This part carries one drive wheel of a floor-cleaning robot and turns it from a gearbox. Heights are measured along the axis, outward from the outer face of the mounting bracket.
- Two 6005 bearings (25 × 47 × 12) sit at 4 to 16 and 38 to 50 mm; a DIN 471 ring, 25 × 1.2, goes inboard of the first.
- A shaft seal for 30 mm runs at 52.5 to 59.5 mm.
- The gearbox shaft is 14 mm and ends at 28 mm. Its 5 mm key, 25 long, is centred at 14 mm and stands 2 mm proud.
- The wheel's seat lies at 73 mm. Its disc is 12 mm thick, with a 24 mm bore and three M8 × 20 screws on a 44 mm circle.
- Loads: 1300 N at 65 mm, 650 N sideways at a tyre radius of 82 mm, 15 N m steady and 35 N m peak.
- It is splashed with detergent. 600 a year.

Detergent gets at the flange and the seal's track, so the axle is turned from 304 stainless and needs no coating on its fits. The 25 mm journal ends at a 30 mm shoulder, which stops the outer bearing and also serves as the seal's track. A groove inboard takes the ring.

The worst bending is at the outer bearing: 1300 × 21 + 650 × 82 = 80,600 N mm. With a 19.5 mm bore the section there has 966 mm³, which gives 83 MPa. The gearbox end is bored 14.06 mm, so its shaft floats and takes no wheel load. Beyond 32 mm the bore opens to 19.5 mm, which keeps the broached keyway short. The keyway's corners lie 9.63 mm from the axis, so the broach would score a 19 mm bore 0.13 mm deep right to the spigot's end. At peak torque the key presses with 5000 N on 20 × 2 mm, 125 MPa.

The 60 mm flange is 9 mm thick and tapped M8, so the screws engage over 8 mm. A short spigot centres the wheel.

CAD program (CadQuery, mm):

```python
"""Axle."""

import cadquery as cq

KEY = 5
KEY_PROUD = 2.3
GEAR_SHAFT = 14
SHAFT_PLAY = 0.06
BEARING = dict(bore=25, wide=12)  # 6005
BEARING_Z = (4, 38)
HUB_Z = 73
RIM_PCD = 44
JOURNAL_R = BEARING["bore"] / 2 + 0.005
CLIP_GROOVE = (11.95, BEARING_Z[0] - 1.3, BEARING_Z[0])  # DIN 471, 25 x 1.2
SHOULDER_Z = BEARING_Z[1] + BEARING["wide"]
SHAFT_R = (GEAR_SHAFT + SHAFT_PLAY) / 2

AXLE_OUT = [
    (JOURNAL_R - 0.5, -1),
    (JOURNAL_R, -0.5),
    (JOURNAL_R, SHOULDER_Z),
    (15 - 0.8, SHOULDER_Z),
    (15, SHOULDER_Z + 0.8),
    (15, HUB_Z - 9),
    (30 - 0.5, HUB_Z - 9),
    (30, HUB_Z - 9 + 0.5),
    (30, HUB_Z - 0.5),
    (30 - 0.5, HUB_Z),
    (11.98, HUB_Z),
    (11.98, HUB_Z + 8 - 0.5),
    (11.98 - 0.5, HUB_Z + 8),
]
# the wide bore clears the keyway's corners, 9.63 from the axis
AXLE_IN = [
    (9.75, HUB_Z + 8),
    (9.75, 32),
    (SHAFT_R, 31.1),
    (SHAFT_R, -0.5),
    (SHAFT_R + 0.5, -1),
]

r, low, high = CLIP_GROOVE
groove = cq.Workplane("XY", origin=(0, 0, low)).circle(20).circle(r).extrude(high - low)

keyway = cq.Workplane("XY").box(
    GEAR_SHAFT / 2 + KEY_PROUD, KEY, 400, centered=(False, True, True)
)

result = (
    cq.Workplane("XZ")
    .polyline(AXLE_OUT + AXLE_IN)
    .close()
    .revolve(360, (0, 0, 0), (0, 1, 0))
    .cut(groove)
    .cut(keyway)
    .copyWorkplane(cq.Workplane("XY", origin=(0, 0, HUB_Z)))
    .polarArray(RIM_PCD / 2, 0, 360, 3)
    .hole(8)
)
```
